The encoder of a servo motor sits in a room that is open at the back. This cover closes it and comes off when the encoder is changed.

Datum: the cover's joint face, z = 0, with the motor toward +z.

- The motor's rear face is about 129 mm square, its corners notched to 42 mm from the middle for bolts and keys.
- A flat rubber gasket, 1 mm thick, lies between and must end up 0.8 mm thick, however hard the screws are tightened.
- The motor has a 119 mm bore with four stops at 45°, 2.2 mm below its rear face.
- M4 threads lie on a 135 mm circle at 31.5° and every 90° on. They start 18.5 mm inside the motor's rear face and are 10 mm long.
- Encoder wires need 8 mm of depth behind the joint.
- Screw heads must not stand proud.
- Depth available: 20 mm.
- Splash and dust outside; 6,000 a year.

The gasket's squeeze must not depend on the fitter, so metal has to meet metal. Four lips, 3 mm high, enter the 119 mm bore and land on the stops 2.2 mm down. That leaves exactly 0.8 mm for the gasket. The lips are turned to 118.9 mm and so centre the cover too.

It is an A380 die casting: a shallow tray with 2.8 mm at the floor, 1.5° of draft and a rounded rear edge. At 12.2 mm deep it leaves 9.4 mm inside for the wires. The outline follows the motor's notches, so keys still reach the mounting bolts.

Screw heads sit in 8 mm counterbores, 4.7 mm deep, which hide a 4 mm head. From there an M4 x 35 screw reaches 8.2 mm into the thread, twice its diameter. Only the lips and joint face are turned and the holes drilled; the rest stays as cast and blasted.

The part in CadQuery (millimetres):

```python
"""Rear cover."""

import math
import cadquery as cq

SIDE = 130
LENGTH = 233
NOTCH = 42.5  # from the middle to the wall of a corner notch
NOTCH_R = 9
TIE_PCD = 135
TIE_ANGLE = 31.5
LEAD = 0.5  # lead-in chamfer
STOCK = 0.5  # on the machined faces of a casting
FLANGE_L = 26
HOUSING_L = 150
SHIELD_Z = -FLANGE_L - HOUSING_L
SHIELD_L = 44
BOSS_D = 11
GASKET_GAP = 0.8  # as squeezed
COVER_Z = SHIELD_Z - SHIELD_L - GASKET_GAP
COVER_L = LENGTH + COVER_Z
COVER_INSET = 0.55
COVER_DRAFT = 1.5
COVER_R = 2
COVER_WALL = 2.8
COVER_BORE = 114
COVER_HOLE = 4.5
COVER_HEAD_D = 8
COVER_SEAT = -7.5
LIP_BORE = 119  # in the motor's rear face
LIP_D = LIP_BORE - 0.1
LIP_H = 3


def polar(r, angle):
    return r * math.cos(math.radians(angle)), r * math.sin(math.radians(angle))


def slope(length, angle):
    return length * math.tan(math.radians(angle))


TIES = [polar(TIE_PCD / 2, TIE_ANGLE + 90 * k) for k in range(4)]


def quarter(k, x, y):
    """The point turned k quarter turns about the middle."""
    return [(x, y), (-y, x), (-x, -y), (y, -x)][k]


def toward(start, end, distance):
    """The point at a distance from start on the way to end."""
    part = distance / math.dist(start, end)
    return start[0] + part * (end[0] - start[0]), start[1] + part * (end[1] - start[1])


def outline(z, inset, corner):
    """The body's section: a square with its corners notched for the mounting bolts."""
    side, notch, middle = SIDE / 2 - inset, NOTCH - inset, NOTCH + NOTCH_R
    path = cq.Workplane("XY", origin=(0, 0, z)).moveTo(side, corner - notch)
    for k in range(4):
        path = (
            path.lineTo(*quarter(k, side, notch - corner))
            .tangentArcPoint(quarter(k, side - corner, notch), relative=False)
            .lineTo(*quarter(k, middle, notch))
            .tangentArcPoint(quarter(k, notch, middle), relative=False)
            .lineTo(*quarter(k, notch, side - corner))
            .tangentArcPoint(quarter(k, notch - corner, side), relative=False)
        )
    return path.close().val()


def room(z, wall, boss, corner):
    """The mouth of the encoder's compartment, round the screw bosses."""
    side, notch, middle = SIDE / 2 - wall, NOTCH - wall, NOTCH + NOTCH_R
    tie, bolt = TIES[0], (middle, middle)
    reach = boss + corner

    # centre of the round between the side and the boss
    x = side - corner
    outer = (x, tie[1] - math.sqrt(reach**2 - (x - tie[0]) ** 2))

    # centre of the round between the boss and the notch
    span = math.dist(tie, bolt)
    along = (span**2 + reach**2 - (NOTCH_R + wall + corner) ** 2) / (2 * span)
    across = math.sqrt(reach**2 - along**2)
    ux, uy = (middle - tie[0]) / span, (middle - tie[1]) / span
    inner = (tie[0] + along * ux - across * uy, tie[1] + along * uy + across * ux)

    path = cq.Workplane("XY", origin=(0, 0, z)).moveTo(side, corner - notch)
    for k in range(4):
        path = (
            path.lineTo(*quarter(k, side, outer[1]))
            .tangentArcPoint(quarter(k, *toward(outer, tie, corner)), relative=False)
            .tangentArcPoint(quarter(k, *toward(inner, tie, corner)), relative=False)
            .tangentArcPoint(quarter(k, *toward(inner, bolt, corner)), relative=False)
            .tangentArcPoint(quarter(k, notch, middle), relative=False)
            .lineTo(*quarter(k, notch, side - corner))
            .tangentArcPoint(quarter(k, notch - corner, side), relative=False)
        )
    return path.close().val()


def drafted(bottom, top):
    return cq.Workplane(obj=cq.Solid.makeLoft([bottom, top], True))


def spigot_cut(d, length):
    """What the lathe takes off round a spigot: the joint face, the fit, its lead-in and its end."""
    corners = [(2 * SIDE, 0), (d, 0), (d, length - LEAD), (d - 2 * LEAD, length), (0, length), (0, length + 1), (2 * SIDE, length + 1)]
    return cq.Workplane("XZ").polyline([(size / 2, z) for size, z in corners]).close().revolve(360, (0, 0, 0), (0, 1, 0))


def cover_casting():
    """The rear cover as it leaves the die, which parts at the joint face; z = 0 there."""
    floor = COVER_WALL - COVER_L

    draft = slope(COVER_L + STOCK, COVER_DRAFT)
    body = drafted(
        outline(-COVER_L, COVER_INSET + draft, COVER_R + 0.5 - draft),
        outline(STOCK, COVER_INSET, COVER_R + 0.5),
    )
    body = body.faces("<Z").edges().fillet(COVER_R)

    wall = COVER_INSET + COVER_WALL + 0.5
    draft = slope(STOCK - floor, 3)
    core = drafted(
        room(floor, wall + draft, BOSS_D / 2 + draft, 3 - draft),
        room(STOCK, wall, BOSS_D / 2, 3),
    )
    body = body.cut(core.faces("<Z").edges().fillet(1))

    # four lips centre it in the motor's 119 mm bore
    lip_r = (COVER_BORE + LIP_D) / 4 + STOCK / 2
    lip_w = (LIP_D - COVER_BORE) / 2 + 3 * STOCK
    draft = slope(LIP_H + STOCK - floor + 1, 2)
    root = cq.Sketch().rect(lip_w, 9).vertices().fillet(1)
    tip = cq.Sketch().rect(lip_w - 2 * draft, 9 - 2 * draft).vertices().fillet(1 - draft)
    lip = (
        cq.Workplane("XY")
        .placeSketch(
            root.moved(cq.Location((lip_r, 0, floor - 1))),
            tip.moved(cq.Location((lip_r, 0, LIP_H + STOCK))),
        )
        .loft()
    )
    for k in range(4):
        body = body.union(lip.rotate((0, 0, 0), (0, 0, 1), 45 + 90 * k))
    return body


behind = cq.Plane(origin=(0, 0, -COVER_L), xDir=(1, 0, 0), normal=(0, 0, -1))

cover = cover_casting().cut(spigot_cut(LIP_D, LIP_H))
cover = (
    cover.copyWorkplane(cq.Workplane(behind))
    .pushPoints([(x, -y) for x, y in TIES])
    .cboreHole(COVER_HOLE, COVER_HEAD_D, COVER_L + COVER_SEAT)
)

result = cover
```
